Between the two front posts of a robot's aluminium body frame, this part ties the posts together and carries half of a screen in front and half of an electronics plate behind, about 3 kg in all. The posts are 20 mm square tube; each leans 4°, so that they spread downward, and at this part's mid-height their inner faces are 220 mm apart. From its middle, one M5 screw at x = ±50 mm clamps plate, part and screen bracket together from the rear, and studs that stand 2 mm proud of the plate's front meet it at x = 64, −14 and −86; 11 are needed a year.

The load is small, so the joints decide the section. I use the posts' own size, 20 × 20 × 2 square tube in 6063-T6: its faces lie flush with theirs and it welds to them. Both ends are sawn at 4° to fit the leaning posts without a gap.

A screw clamped across a hollow tube would squeeze its walls together. So the rear wall has holes of 10.5 that let an 18 mm steel spacer pass and stand on the inside of the front wall, which has holes of 6 for the M5 screws. The clamp force then runs from plate to spacer to front wall and leaves the rear wall alone.

Three more holes of 6 in the rear wall make room for the studs, so the plate lies flat.

The model, in CadQuery:

```python
"""Lower cross tube."""

import math
import cadquery as cq

SIDES = (1, -1)  # the robot's left (+x), then its right


def paired(*spots):
    return [(s * x, y) for x, y in spots for s in SIDES]


TORSO_TOP = 1034
RIBS = (158, 777)
CROWN = (140, TORSO_TOP)
TUBE = 20
TUBE_WALL = 2
CROSS_Z = (500, 700)
RAIL_BOLT_X = 50
CROSS_HOLE = 6
SPACER_HOLE = 10.5
LACING_X = ((64, -14, -86), (-14,))
SHOULDER_Z = 916
SPLAY = 4
SHOULDER_X = CROWN[0] + (RIBS[0] - CROWN[0]) * (TORSO_TOP - SHOULDER_Z) / (TORSO_TOP - RIBS[1])
SHOULDER_PLATE_AT = -47
POST_AT = SHOULDER_PLATE_AT - TUBE / 2


def between_posts(z):
    return SHOULDER_X + (POST_AT - TUBE / 2) / math.cos(math.radians(SPLAY)) + (SHOULDER_Z - z) * math.tan(math.radians(SPLAY))


k = 0

z = CROSS_Z[k]
bottom, top = between_posts(z - TUBE / 2), between_posts(z + TUBE / 2)
inside = TUBE - 2 * TUBE_WALL

result = (
    cq.Workplane("XZ")
    .polyline([(-bottom, -TUBE / 2), (bottom, -TUBE / 2), (top, TUBE / 2), (-top, TUBE / 2)])
    .close()
    .extrude(TUBE / 2, both=True)
    .cut(cq.Workplane("YZ").rect(inside, inside).extrude(bottom + TUBE, both=True))
    .pushPoints(paired((RAIL_BOLT_X, 0)))
    .circle(CROSS_HOLE / 2)
    .cutBlind(TUBE, both=True)
    .pushPoints(paired((RAIL_BOLT_X, 0)))
    .circle(SPACER_HOLE / 2)
    .cutBlind(-TUBE)
    .pushPoints([(x, 0) for x in LACING_X[k]])  # room for the studs that stand proud of the plate
    .circle(CROSS_HOLE / 2)
    .cutBlind(-TUBE)
)
```
